This cover closes the underside of a small robot servo and carries the passive end of the joint. Heights and x start from the output axis at the outer bottom face, x away from the motor. The 35.8 × 19.5 mm case ends at x 9, its seam at height 5. Four lips of the middle case, 0.5 thick and flush with the inside of its 1.1 walls, hang from the seam to 4.4 and end 4.7 short of the corners. The frame grips a pad 1.5 deep from x −22.3 to −13.8, with 1.4 notches at −19.35, −17.35 and −15.35 in both long edges; beyond −22.3 it is cut away. It also holds the case by a notch in the end at x 9, 2 wide, 1.2 deep and 1.6 high from the bottom face. A link turns on a 5.7 × 3.2 pivot on the axis, with up to 10 N. A motor at (−19.5, −1.7) has a 4.5 rear bearing down to height 0.2 and tags to −0.3. A board, underside at 4, must be pressed upward, with the potentiometer that sits on it. Three 1 mm cores leave on the axis through an 8.4 × 5.6 grommet, from x −5.6 to 2.8. Four 1.6 screws at 32 × 15.5 end at 1.1. Yearly need: 30,000.

The motor's bearing and tags reach below a normal 0.8 floor, so the pad is hollow, down to −0.7. The bearing extends to x −21.75, but the pad's inner wall would stand at −21.5. A round nose of 5.7 radius, where the frame is cut away, gives it room.

The pivot is moulded in one with the cover, in PA6-GF30. Its 3.5 bore passes three cores side by side. With 10 N at the tip the root sees 10 × 3.2 / 15.6 = 2 MPa.

The screws reach 3.9 into 1.35 pilots and form their threads there, which saves inserts. Two ledges and four props carry small crush tips, drawn 0.15 too high, so that the screws clamp the board and the tips take up a little of the moulding's scatter. A board of 1 mm may be 0.1 thinner: tips only 0.03 too high would end 0.07 short of it, while these still overlap it by 0.05, which is then all that is left for the scatter. Under a board 0.1 thicker they crush by 0.25 of their 0.45 height. A 1.2 high wall, 0.1 tight on each side, seats the grommet.

CAD program (build123d, mm):

```python
"""Bottom cover. X starts at the case's motor end, so the output axis stands at x 26.8; z starts at the outer bottom face."""

from math import radians, tan
from build123d import *

LENGTH, WIDTH, CORNER_R = 35.8, 19.5, 2.5
BOTTOM_H = 5
PAD_H = 1.5
LOWER_SEAM = BOTTOM_H
EDGE_R, SEAM_BREAK = 0.3, 0.1
DRAFT, CORE_DRAFT = 1, 0.5
WALL, SKIN, DECK_T = 1.1, 0.8, 1  # side walls; floors and ribs; the middle case's deck, from which the board's height is reckoned
INSIDE_R, ROOT_R = 0.4, 0.25  # upright corners and floor edges
PAD_FLOOR = SKIN - PAD_H
LIP_T, LIP_H, LIP_PLAY, LIP_END = 0.5, 0.6, 0.03, 4.7  # the middle case's lips, for which this cover has room at its seam
LEAD_IN, SEAT_PLAY = 0.2, 0.1
BOTTOM_PAD_X, BOTTOM_PAD_R, NOSE_X, NOSE_R = (4.5, 13), 0.8, 7.3, 5.7
NOTCH_X, NOTCH_PITCH, NOTCH_COUNT, NOTCH_D = 9.45, 2, 3, 1.4
END_NOTCH_D, END_NOTCH_H = 2, 1.6
BOSS_D, BOSS_H = 5.7, 3.2
BOSS_BORE = 3.5
SCREW_PITCH_X, SCREW_PITCH_Y = 32, 15.5
SCREW_PILOT = 1.35
PILOT_FLOOR = 0.6
POST_R = 1.9
SCREWS = [((LENGTH + i * SCREW_PITCH_X) / 2, j * SCREW_PITCH_Y / 2) for i in (-1, 1) for j in (-1, 1)]
RUNNING_PLAY = 0.05
OUTPUT_X = 26.8
OUTPUT_AT = (OUTPUT_X, 0)
LOW_DECK = 10
UNDER_DECK = LOW_DECK - DECK_T
POT_H = 4
BOARD_T = 1
BOARD_GAP = 0.2
BOARD_PINCH = 0.15  # the crush tips' excess height, for a board that may be 0.1 thinner
BOARD_Z = UNDER_DECK - POT_H - BOARD_T
LEDGE_X, LEDGE_REACH, PROP_D, PROP_PITCH = 15.5, 1.1, 1.6, (4.8, 8)
CRUSH_TIP, CRUSH_TIP_D = 0.3, (0.7, 0.4)
GROMMET_X = (-5.6, 2.8)
GROMMET_W = 5.6
GROMMET_R = 1.2
GROMMET_SEAT_H = 1.2
GROMMET_GRIP = 0.1
UP = (Align.CENTER, Align.CENTER, Align.MIN)
DOWN = (Align.CENTER, Align.CENTER, Align.MAX)


def drafted(plan, start, end, angle=DRAFT, end_r=0):
    """The plan drawn from height start to height end, its walls leaning in, its far edges rounded by end_r."""
    with BuildPart() as prism:
        base = Plane((0, 0, start), z_dir=(0, 0, end - start))
        extrude(plan.moved(Pos(0, 0, start)), amount=abs(end - start), dir=base.z_dir)
        draft(prism.faces().filter_by(Axis.Z, reverse=True), base, angle)
        if end_r:
            fillet(at_height(prism.edges(), end), end_r)
    return prism.part


def at_height(shapes, z):
    return shapes.filter_by(Plane.XY).filter_by_position(Axis.Z, z - 0.01, z + 0.01)


def disc(diameter, centre=(0, 0)):
    with BuildSketch() as plan:
        with Locations(centre):
            Circle(diameter / 2)
    return plan.sketch


def outline(inset=0):
    with BuildSketch() as plan:
        with Locations((LENGTH / 2, 0)):
            RectangleRounded(LENGTH - 2 * inset, WIDTH - 2 * inset, CORNER_R - inset)
    return plan.sketch


def room(post_r, inset=WALL, corner_r=INSIDE_R):
    """The plan inside the walls, less the four screw posts."""
    with BuildSketch() as plan:
        with Locations((LENGTH / 2, 0)):
            Rectangle(LENGTH - 2 * inset, WIDTH - 2 * inset)
            with GridLocations(LENGTH, WIDTH, 2, 2):
                RectangleRounded(LENGTH - SCREW_PITCH_X + 2 * post_r, WIDTH - SCREW_PITCH_Y + 2 * post_r, post_r, mode=Mode.SUBTRACT)
        on_walls = [v for v in plan.vertices() if min(v.X, LENGTH - v.X, WIDTH / 2 - abs(v.Y)) < inset + 0.01]
        fillet(on_walls, corner_r)
    return plan.sketch


def lip_plan(play=0, inward=0):
    """Four lips along the walls, between the screw posts."""
    outside, end = WALL - LIP_T - play, LIP_END - 5 * play
    thickness = LIP_T + play + inward
    with BuildSketch() as plan:
        with Locations((LENGTH / 2, 0)):
            with GridLocations(0, WIDTH - 2 * outside - thickness, 1, 2):
                Rectangle(LENGTH - 2 * end, thickness)
            with GridLocations(LENGTH - 2 * outside - thickness, 0, 2, 1):
                Rectangle(thickness, WIDTH - 2 * end)
    return plan.sketch


def bottom_pad_plan(half_width, inset=0):
    left, right = BOTTOM_PAD_X[0] + inset, BOTTOM_PAD_X[1] - inset
    with BuildSketch() as plan:
        with Locations((NOSE_X, 0)):
            Circle(NOSE_R - inset)
        split(bisect_by=Plane.YZ.offset(NOSE_X), keep=Keep.BOTTOM)
        with Locations(((left + right) / 2, 0)):
            RectangleRounded(right - left, 2 * half_width, max(BOTTOM_PAD_R - inset, INSIDE_R))
    return plan.sketch


def notch_plan(half_width):
    """Three half-round notches in each long edge of a pad."""
    with BuildSketch() as plan:
        with Locations((NOTCH_X, 0)):
            with GridLocations(NOTCH_PITCH, 2 * half_width + NOTCH_D, NOTCH_COUNT, 2):
                SlotOverall(2.2 * NOTCH_D, NOTCH_D, rotation=90)
    return plan.sketch


def end_notch_plan(grow=0):
    with BuildSketch() as plan:
        with Locations((LENGTH, 0)):
            SlotOverall(1.2 * END_NOTCH_D + 2 * grow, END_NOTCH_D + 2 * grow)
        if grow:
            add(outline(WALL - LEAD_IN), mode=Mode.INTERSECT)
    return plan.sketch


def ledge_plan():
    with BuildSketch() as plan:
        with Locations(*[(LEDGE_X, side * (WIDTH / 2 - WALL - (LEDGE_REACH - LEAD_IN) / 2)) for side in (-1, 1)]):
            Rectangle(SKIN, LEDGE_REACH + LEAD_IN)
    return plan.sketch


def grommet_plan(grow=0):
    with BuildSketch() as plan:
        with Locations((sum(GROMMET_X) / 2, 0)):
            RectangleRounded(GROMMET_X[1] - GROMMET_X[0] + 2 * grow, GROMMET_W + 2 * grow, GROMMET_R + grow)
    return plan.sketch


def mouth(diameter, size=LEAD_IN):
    """The lead-in of a hole that opens upward at z = 0."""
    with BuildPart() as cone:
        Cone(diameter / 2 - size, diameter / 2 + size, 2 * size, align=DOWN)
    return cone.part


def crush_tip():
    with BuildPart() as tip:
        Cone(CRUSH_TIP_D[0] / 2, CRUSH_TIP_D[1] / 2, CRUSH_TIP + BOARD_PINCH, align=UP)
    return tip.part


def prop():
    """A post that stands on the bottom cover's floor and ends in a crush tip."""
    with BuildPart() as post:
        add(drafted(disc(PROP_D), SKIN, BOARD_Z - CRUSH_TIP))
        with Locations((0, 0, BOARD_Z - CRUSH_TIP)):
            add(crush_tip())
    return post.part


pad_half = WIDTH / 2 - (BOTTOM_H - 2 * EDGE_R) * tan(radians(DRAFT))
with BuildPart() as cover:
    add(drafted(outline(), LOWER_SEAM, 0))
    fillet(cover.edges().group_by(Axis.Z)[0], EDGE_R)
    add(drafted(bottom_pad_plan(pad_half), 2 * EDGE_R, -PAD_H))
    fillet(cover.edges().group_by(Axis.Z)[0], SEAM_BREAK)
    extrude(notch_plan(pad_half), amount=-PAD_H, mode=Mode.SUBTRACT)
    # Rear pivot
    add(drafted(disc(BOSS_D, OUTPUT_AT), 0, -BOSS_H, CORE_DRAFT))
    fillet(cover.edges().group_by(Axis.Z)[0], LEAD_IN)
    # Inside; the hollow pad takes the motor's tail and tags
    add(drafted(room(POST_R), LOWER_SEAM, SKIN, end_r=ROOT_R), mode=Mode.SUBTRACT)
    add(drafted(bottom_pad_plan(WIDTH / 2 - NOTCH_D / 2 - SKIN, SKIN), SKIN, PAD_FLOOR), mode=Mode.SUBTRACT)
    extrude(lip_plan(LIP_PLAY, LEAD_IN).moved(Pos(0, 0, LOWER_SEAM)), amount=-LIP_H - SEAT_PLAY, mode=Mode.SUBTRACT)
    # End notch and the wall behind it
    add(drafted(end_notch_plan(SKIN), SKIN, END_NOTCH_H + SKIN))
    extrude(end_notch_plan(), amount=END_NOTCH_H, mode=Mode.SUBTRACT)
    # Ledges and props that press board and potentiometer home
    for ledge in ledge_plan().faces():
        add(drafted(ledge, SKIN, BOARD_Z - CRUSH_TIP, CORE_DRAFT))
    with Locations((LEDGE_X, 0, BOARD_Z - CRUSH_TIP)):
        with GridLocations(0, WIDTH - 2 * WALL - LEDGE_REACH - BOARD_GAP, 1, 2):
            add(crush_tip())
    with Locations((*OUTPUT_AT, 0)):
        with GridLocations(*PROP_PITCH, 2, 2):
            add(prop())
    # Way for the lead, with the grommet's seat
    with BuildSketch(Plane.XY.offset(SKIN)):
        with Locations(OUTPUT_AT):
            add(grommet_plan(SKIN - GROMMET_GRIP))
            add(grommet_plan(-GROMMET_GRIP), mode=Mode.SUBTRACT)
    extrude(amount=GROMMET_SEAT_H)
    add(drafted(disc(BOSS_BORE + RUNNING_PLAY, OUTPUT_AT), -BOSS_H, SKIN, CORE_DRAFT), mode=Mode.SUBTRACT)
    with Locations((*OUTPUT_AT, -BOSS_H)):
        add(mouth(BOSS_BORE), rotation=(180, 0, 0), mode=Mode.SUBTRACT)
    # Pilot holes, in which the case screws form their threads
    with Locations(*[(*at, LOWER_SEAM) for at in SCREWS]):
        Cylinder(SCREW_PILOT / 2, LOWER_SEAM - PILOT_FLOOR, align=DOWN, mode=Mode.SUBTRACT)
        add(mouth(SCREW_PILOT), mode=Mode.SUBTRACT)

result = cover.part
```
